The piston rod of a robot's balancing cylinder pulls on a 40 mm pin in the arm, and this end piece links the two. It holds a spherical plain bearing, 62 mm outside with an outer ring 22 mm wide, midway between two ears that stand 58 mm apart, and it joins the rod's M24 x 2 stud, which is 28 mm long on a shoulder 46.8 mm across. The pull reaches 50 kN and always acts in the same direction, the stud is tightened to 85 kN and must not work loose as the arm swings, and 100 are needed a year.

A pull of 50 kN calls for a plain, thick eye. It is flame cut from 50 mm S355 plate, which leaves 4 mm to each ear, and then bored, grooved and tapped. The neck is cut 3 mm too long and its end milled back square to the thread, since the rod's shoulder is drawn against it and a flame-cut face would bend the stud.

The bearing is pressed against a shoulder with a 56 mm bore, and a circlip in a 65 mm groove holds the other side. The head's radius is 44 mm. Beside the bearing about 1,380 mm² of steel remains, so the mean stress is 50,000 / 1,380 = 36 MPa.

The neck is 50 mm wide, enough to cover the rod's shoulder, and runs into the head with 25 mm fillets. Its end lies 80 mm from the pin's axis. The tapped hole with its drill point then stops about 8 mm short of the circlip's groove.

The 85 kN of tightening exceeds the pull, so the joint stays closed. An M6 set screw from the side locks the thread.

The part in build123d (millimetres):

```python
"""Rod eye."""

import math
from functools import cache
from typing import NamedTuple
from build123d import *

PITCH = {3: 0.5, 4: 0.7, 5: 0.8, 6: 1, 8: 1.25, 10: 1.5, 12: 1.75, 16: 2, 20: 2.5, 24: 3}
LEAD = 0.6  # lead-in chamfer of seats
SEAL_MOUTH = (1.5, 30)  # length and angle of the lead-in to a shaft seal's seat


class Holes(NamedTuple):
    """Like holes in one face, whose z points out of the metal."""
    face: Plane
    at: list
    d: float
    depth: float
    kind: str = "through"  # or blind, tapped, tapped through, reamed, reamed through, counterbore, bored, seat, seal seat, faced
    fine: float = 0  # pitch of a fine thread

    @property
    def pitch(self):
        return self.fine or PITCH[self.d]

    @property
    def lead(self):
        """Length and angle of the lead-in."""
        return {"seat": (LEAD, 45), "bored": (LEAD, 45), "seal seat": SEAL_MOUTH}.get(self.kind)

    def places(self, lift=0):
        return [self.face.location * Pos(x, y, lift) for x, y in self.at]


def top(z, x=0, y=0):
    return Plane((x, y, z), (1, 0, 0), (0, 0, 1))


def under(z, x=0, y=0):
    return Plane((x, y, z), (1, 0, 0), (0, 0, -1))


def front(x, y=0, z=0):
    return Plane((x, y, z), (0, 1, 0), (1, 0, 0))


CENTRE = [(0, 0)]
EYE_WIDTH = 50
PIN_D = 40
BARREL = (125, 495)
EYE_THREAD = (24, 2, 28)


def drill(*patterns):
    """Cuts patterns of holes. Blind ones end in the drill's point, and the tap drill runs three pitches past the thread."""
    for h in patterns:
        r, point = h.d / 2, math.tan(math.radians(20))
        if h.kind == "tapped":
            core, deep = (h.d - h.pitch) / 2, h.depth + 3 * h.pitch
            end = [(core, -h.depth), (core, -deep), (0, -deep - core * point)]
        else:
            end = [(0, -h.depth - r * {"blind": math.tan(math.radians(31)), "reamed": point}.get(h.kind, 0))]
        mouth = [(r + h.lead[0] * math.tan(math.radians(h.lead[1])), 0), (r, -h.lead[0])] if h.lead else [(r, 0)]
        half = Face(Wire.make_polygon([(x, 0, z) for x, z in [(0, 0), *mouth, (r, -h.depth), *end]]))
        tool = Solid.revolve(half, 360, Axis.Z)
        add([tool.moved(place) for place in h.places()], mode=Mode.SUBTRACT)


COLLAR = 12
FOOT_EYE, ROD_EYE = (62, 64, BARREL[0] - COLLAR, 60), (44, 50, 80, PIN_D)  # radius, width and length of the neck, journal
EYE_BEARINGS = {FOOT_EYE[3]: (90, 36, 44, 93.5, 3.15), PIN_D: (62, 22, 28, 65, 2.15)}


def bearing_seat(journal):
    """The bearing's tight seat, the bore through the shoulder under it, and the circlip's groove over it."""
    d, wide, _, groove, clip = EYE_BEARINGS[journal]
    face = top(EYE_WIDTH / 2)
    return [Holes(face, CENTRE, d - 0.04, (EYE_WIDTH + wide) / 2, "bored"), Holes(face, CENTRE, d - 6, EYE_WIDTH, "faced"), Holes(top(wide / 2 + clip), CENTRE, groove, clip)]


def eye_cuts(neck):
    """The thread, and the set screw that locks it."""
    return [Holes(front(neck), CENTRE, EYE_THREAD[0], EYE_THREAD[2] + 1, "tapped", EYE_THREAD[1]),
            Holes(under(-EYE_WIDTH / 2, neck - 16), CENTRE, 6, (EYE_WIDTH - EYE_THREAD[0]) / 2 + 1, "tapped through")]


def eye(r, wide, neck, journal):
    with BuildPart() as part:
        with BuildSketch() as plan:
            Circle(r)
            Rectangle(neck, wide, align=(Align.MIN, Align.CENTER))
            fillet([v for v in plan.vertices() if 0 < v.X < r], 25)
        extrude(amount=EYE_WIDTH / 2, both=True)
        drill(*bearing_seat(journal), *eye_cuts(neck))
    return part.part


@cache
def make_rod_eye():
    return eye(*ROD_EYE)


result = make_rod_eye()
```
